In a wire bonder's hand-moved table, three balls set the level and two crossed linear guides only stop rotation; this part joins the guides' carriages, so it must be stiff in plan yet give in height. Taking the lower carriage's centre as datum, with x along its rail, that carriage has M3 threads in its top at x ±5, y ±7.5, and the upper one, centred at x 24, y 47, has them in its underside at ±7.5 and ±5 from its own centre, behind a 24 × 19 mm packer that makes up the height. The table's 6 N of drag acts 58 mm from the pin that drives it, a twist of 0.35 N m; a fixed 6 mm stud at x 0, y 50 and a fixed 8 mm post at x 38, y 12 pass through the part's level while it travels 7 mm either way along x, and 200 are needed a year.

If the carriages were bolted rigidly together, guides and balls would both try to set the table's height. A flat leaf separates the two duties. I cut it by laser from hard spring strip, 0.5 mm thick, so it needs no heat treatment; it is tumbled and blackened.

Between the carriages the leaf is a slanting web about 23 mm wide, with some 27 mm free. In bending it is (23 / 0.5)² = 2,100 times stiffer in its plane than across it. It therefore gives way to the balls in height and still ties the carriages in plan. The twist of 0.35 N m stresses the web by only 350 / (0.5 × 23² / 6) = 8 MPa.

Eight 3.4 mm holes take the carriages' screws. The outline runs between the two fixed posts: at the ends of the travel it stays 2 mm from the stud and more than 5 mm from the stop post. All corners have a 3 mm radius.

The part in build123d (millimetres):

```python
"""Cross leaf. Ties the two carriages together in plan, and gives in height, so that the three balls alone set the table's level.

The origin is the 6 mm stud's axis at mid travel, so the lower carriage's centre, the brief's datum, lies at y = -50. z = 0 is the leaf's underside.
"""

from build123d import *

def both(places):
    """Each place and its mirror image across the middle plane."""
    return [(u, side * v) for u, v in places for side in (-1, 1)]


def corners(u, v):
    return both([(-u, v), (u, v)])


CLEAR = {2: 2.4, 2.5: 2.9, 3: 3.4, 4: 4.5, 5: 5.5, 6: 6.6, 8: 9}  # ISO 273, medium
CARRIAGE_HOLES = corners(5, 7.5)
LEAF_T = 0.5
LOWER_GUIDE_Y = -50
UPPER_GUIDE = (24, -3)
ADD = Mode.ADD
CUT = Mode.SUBTRACT
X, Y, Z = (1, 0, 0), (0, 1, 0), (0, 0, 1)
WAYS = {"x": X, "y": Y, "z": Z}


def across(axis, at):
    return {"x": Plane.YZ.offset(at), "y": Plane.XZ.offset(-at), "z": Plane.XY.offset(at)}[axis]


def outline(points):
    """A polygon; a third number rounds that corner."""
    with BuildSketch() as sketch:
        Polygon(*[p[:2] for p in points], align=None)
        for p in points:
            if len(p) > 2:
                fillet(sketch.vertices().sort_by_distance((*p[:2], 0))[0], p[2])
    return sketch.sketch


def discs(d, places=((0, 0),)):
    with BuildSketch() as sketch:
        with Locations(*places):
            Circle(d / 2)
    return sketch.sketch


def pull(sketch, axis, span, mode=ADD):
    extrude(across(axis, min(span)) * sketch, amount=max(span) - min(span), dir=WAYS[axis], mode=mode)


def holes(d, axis, span, places=((0, 0),)):
    pull(discs(d, places), axis, span, CUT)


def half(size):
    return -size / 2, size / 2


def shifted(places, by):
    return [(u + by[0], v + by[1]) for u, v in places]


CROSS_HOLES, PACKER = (shifted(CARRIAGE_HOLES, (0, LOWER_GUIDE_Y)), shifted([p[::-1] for p in CARRIAGE_HOLES], UPPER_GUIDE)), (24, 19)

(back, front), (near, far) = half(PACKER[0]), half(PACKER[1])
lower, upper = shifted([(-13, 13), (-13, -13), (13, -13), (13, 5)], (0, LOWER_GUIDE_Y)), shifted([(front, near - 4), (front, far), (back, far), (back, near + 3)], UPPER_GUIDE)
with BuildPart() as part:
    pull(outline([(*corner, 3) for corner in lower + upper]), "z", (0, LEAF_T))
    holes(CLEAR[3], "z", (0, LEAF_T), CROSS_HOLES[0] + CROSS_HOLES[1])

result = part.part
```
